- Carries a humanoid's forearm on the elbow servo and folds from 0 to 120°. Datum: elbow axis at the servo's mid-plane, arm hanging.
- Driven side: horn face 23 mm behind, 22 mm across, four M2 threads on a 16 mm circle and a centre screw.
- Idler side: a bush with a 7 mm press spigot, its shoulder on a face 23 mm ahead.
- Forearm: four M3 standoffs on a 16 mm circle, their ends 25 mm below the axis.
- The servo between them is 34 mm thick and 25 mm wide. Its nose reaches 12 mm below the axis. Tabs stand out to 15.5 mm each side, 8 to 14 and 28 to 34 mm above the axis.
- The upper arm's plates, 1.5 mm thick and 31 mm wide, lie on both faces of the servo, 37 mm over both. Each edge has a round-ended notch 3 mm deep, 15.5 to 27.5 mm above the axis, for the folded fork.
- Stalled torque 2.83 N m, with the hand blocked in a fall.
- 24 a year, indoors.

The fork is a U of 2.5 mm aluminium 5052-H32, 46 mm inside, laser cut with two folds. The pivots are reamed in line afterwards, so both cheeks share one axis.

Thickness comes from the stalled servo. Only the rear cheek is driven, so the base twists between that cheek and the standoffs: 2830 / (24 × 2.5² / 3) = 57 MPa. At 1.5 mm it would be 157 MPa, and the alloy yields in shear at about 110.

Folding sets the base's width. At 120° the edge of a base 30 mm wide would come to 12.0 mm from the servo's centreline, inside its 12.5 mm half-width. So the base is cut back to 24 mm over a length of 39 mm, for the servo and the arm's plates. Its edge then passes at 13.5 mm, between the two rows of tabs and through the plates' notches. Near the folds the base keeps its 30 mm. The cheeks are 24 mm wide with round ends.

The model, in build123d:

```python
"""Elbow fork."""

from math import cos, radians, sin, sqrt
from build123d import *

heavy = 2.5
through = 150
m2_hole = 2.2
m3_hole = 3.2
horn_circle = 16
horn_face = 23
pivot_hole = 7
bracket_half = 15
elbow_fork_h, elbow_r = 25, 12
post_circle = 16


def rounded(points):
    """A polygon whose corners (x, y, radius) are rounded."""
    with BuildSketch() as sketch:
        Polygon(*[p[:2] for p in points], align=None)
        for x, y, radius in (p for p in points if len(p) > 2):
            fillet(sketch.vertices().sort_by_distance((x, y, 0))[0], radius)
    return sketch.sketch


def box(x0, x1, y0, y1, radius=0):
    return rounded([(x, y, radius) if radius else (x, y) for x, y in ((x0, y0), (x1, y0), (x1, y1), (x0, y1))])


def belt(circles):
    """The outline that runs anticlockwise round circles (x, y, radius); radius 0 is a sharp corner, a negative one hollow."""
    runs = []
    for (x0, y0, r0), (x1, y1, r1) in zip(circles, circles[1:] + circles[:1]):
        span = Vector(x1 - x0, y1 - y0)
        way, lean = span.normalized(), (r0 - r1) / span.length
        out = way * lean + Vector(way.Y, -way.X) * sqrt(1 - lean**2)
        runs.append((Vector(x0, y0) + out * r0, Vector(x1, y1) + out * r1))
    with BuildSketch() as sketch:
        with BuildLine():
            for (start, end), (onward, _) in zip(runs, runs[1:] + runs[:1]):
                Line(start, end)
                if (onward - end).length > 1e-6:
                    TangentArc(end, onward, tangent=end - start)
        make_face()
    return sketch.sketch


def strip(corners, t):
    """The section of a folded sheet: the corners of one face, with the metal on their left."""
    points = [Vector(c) for c in corners]
    ways = [(b - a).normalized() for a, b in zip(points, points[1:])]
    lefts = [Vector(-w.Y, w.X) for w in ways]
    mitres = [lefts[0], *[(a + b) / (1 + a.dot(b)) for a, b in zip(lefts, lefts[1:])], lefts[-1]]
    radii = [(), *[(2 * t, t) if a.cross(b).Z > 0 else (t, 2 * t) for a, b in zip(ways, ways[1:])], ()]
    near = [(p.X, p.Y, *r[:1]) for p, r in zip(points, radii)]
    far = [(p.X + t * m.X, p.Y + t * m.Y, *r[1:]) for p, m, r in zip(points, mitres, radii)]
    return rounded(near + far[::-1])


def holes(d, spots):
    with BuildSketch() as sketch:
        with Locations(*spots):
            Circle(d / 2)
    return sketch.sketch


def ring(circle, count=4):
    return [(circle / 2 * cos(radians(360 * k / count)), circle / 2 * sin(radians(360 * k / count))) for k in range(count)]


def at_x(x):
    """For sketches in y and z that grow toward +x."""
    return Plane.YZ.offset(x)


def at_y(y):
    """For sketches in x and z that grow toward -y."""
    return Plane.XZ.offset(-y)


CUT = dict(amount=through, both=True, mode=Mode.SUBTRACT)
TRIM = dict(amount=through, both=True, mode=Mode.INTERSECT)

half, flare = horn_face + heavy, elbow_fork_h - 2 * heavy - 0.5
with BuildPart() as fork:
    extrude(at_x(-bracket_half) * strip([(-half, 20), (-half, -elbow_fork_h), (half, -elbow_fork_h), (half, 20)], heavy), amount=2 * bracket_half)
    extrude(at_y(0) * belt([(0, 0, elbow_r), (-elbow_r, 4 - flare, 0), (-bracket_half, -flare, 0), (-bracket_half, -elbow_fork_h, 0),
                            (bracket_half, -elbow_fork_h, 0), (bracket_half, -flare, 0), (elbow_r, 4 - flare, 0)]), **TRIM)
    for side in (-1, 1):  # room for the servo and the arm's plates
        extrude(box(side * elbow_r, side * 20, -19.5, 19.5, 2), **CUT)
    extrude(at_y(0) * holes(pivot_hole, [(0, 0)]), **CUT)
    extrude(at_y(half) * holes(m2_hole, ring(horn_circle)), amount=heavy, mode=Mode.SUBTRACT)
    extrude(holes(m3_hole, ring(post_circle)), **CUT)

result = fork.part
```
